- Job: keeps three lines apart where they enter a hollow steel spindle that tilts 120 degrees each way. The lines take the tilt as twist, so each must turn freely and never rub on steel.
- Datum: a flat shelf in the spindle, square to its axis. In front of it the bore is 82.55 mm for 37 mm. Behind it the bore narrows to 66 mm, and 22 mm further on to 64 mm.
- The shelf has three M3 threads, 7 deep, evenly spaced on a 73 mm circle.
- The lines lie in a row across the axis, 23 mm apart, with one thread on the row's line: an 8.5 mm power cable in the middle, a signal bundle on one side, a 6 mm air hose on the other.
- Plugs are fitted before threading. Allow 23 mm round for power and 24 x 12 mm for signals.
- Dry, some grease. 50 a year.

The lines must slide and twist without wear, so I choose acetal, turned from a slice of rod. A disc of 82.3 mm drops into the bore with 0.25 mm of play and rests on the shelf.

The middle opening is 24 mm round and passes the power plug. An oblong of 26 x 13 with fully round ends would not pass the signal plug of 24 x 12, whose corners catch: at 12 mm width only 18 mm of length clears. So the signals' opening is a rectangle of 26 x 13 with its corners rounded to 2 mm, which clear the plug's corners by 0.2 mm; the hose gets the same one. Webs of 4.5 mm remain between them. The openings reach 31.6 mm from the axis, inside the 32 mm radius of the bore behind, so no line is led onto the steel edge.

Both mouths of every opening are rounded to 2 mm, since the lines bend there as they twist. A length of 14 mm leaves room for that and for three M3 screws with their heads sunk 3.5 mm. The edge toward the shelf has a 1.5 mm chamfer to enter the bore.

The part in build123d (millimetres):

```python
"""Cable guide. Sits in the tilt spindle's nose. Each line turns freely in an opening of its own, clear of the others and of the steel. The side openings are nearly square at the corners, to pass the signal plug."""

from math import cos, radians, sin
from build123d import *

BREAK, LEAD_IN = 0.5, 1.5  # chamfers on cut edges, and on the edge that enters the spindle's bore
PILOT_D = 82.55
SLEEVE_CIRCLE = 73
SLEEVE_SUNK = 3.5
LINING_D = PILOT_D - 0.25
FAIRLEAD_BORE, FAIRLEAD_SLOT, FAIRLEAD_PITCH, FAIRLEAD_LENGTH, FAIRLEAD_R = 24, (26, 13), 23, 14, 2  # the last rounds the side openings' corners and every mouth
CLEAR = {3: 3.4, 4: 4.5, 5: 5.5, 6: 6.6, 8: 9, 10: 11, 12: 13.5, 16: 17.5}
CAP_HEAD = {3: (5.5, 2.5), 4: (7, 3), 5: (8.5, 4), 6: (10, 5), 8: (13, 6), 10: (16, 8), 12: (18, 10), 16: (24, 14)}
UNDER = (Align.CENTER, Align.CENTER, Align.MAX)


def polar(r, angle):
    return r * cos(radians(angle)), r * sin(radians(angle))


def circle(d, count, z=0, start=0):
    return [Pos(*polar(d / 2, start + 360 * k / count), z) for k in range(count)]


def raised(places, by):
    return [p * Pos(0, 0, by) for p in places]


SLEEVE_HOLES = circle(SLEEVE_CIRCLE, 3, 0, 60)
FAIRLEADS = circle(2 * FAIRLEAD_PITCH, 2)


def turned(*points, mode=Mode.ADD):
    """A profile of (radius, z), revolved about z; a third number chamfers that corner."""
    with BuildSketch(Plane.XZ) as profile:
        Polygon(*(p[:2] for p in points), align=None)
        for r, z, size in (p for p in points if len(p) > 2 and p[2]):
            chamfer(profile.vertices().sort_by_distance((r, z))[0], size)
    revolve(profile.sketch, Axis.Z, mode=mode)


def drill(places, d, depth):
    with Locations(*places):
        Cylinder(d / 2, depth, align=UNDER, mode=Mode.SUBTRACT)


def counterbore(places, size, depth, sunk):
    drill(places, CLEAR[size], depth)
    drill(places, CAP_HEAD[size][0] + (2 if size >= 10 else 1), sunk)


def cable_guide_blank():
    with BuildPart() as blank:
        turned((0, 0), (LINING_D / 2, 0, LEAD_IN), (LINING_D / 2, FAIRLEAD_LENGTH, BREAK), (0, FAIRLEAD_LENGTH))
    return blank.part


with BuildPart() as guide:
    add(cable_guide_blank())
    with BuildSketch():
        Circle(FAIRLEAD_BORE / 2)
        with Locations(*FAIRLEADS):
            RectangleRounded(*FAIRLEAD_SLOT, FAIRLEAD_R, rotation=90)
    extrude(amount=FAIRLEAD_LENGTH, mode=Mode.SUBTRACT)
    fillet([edge for face in guide.faces().filter_by(Plane.XY) for mouth in face.inner_wires() for edge in mouth.edges()], FAIRLEAD_R)
    counterbore(raised(SLEEVE_HOLES, FAIRLEAD_LENGTH), 3, FAIRLEAD_LENGTH, SLEEVE_SUNK)

result = guide.part
```
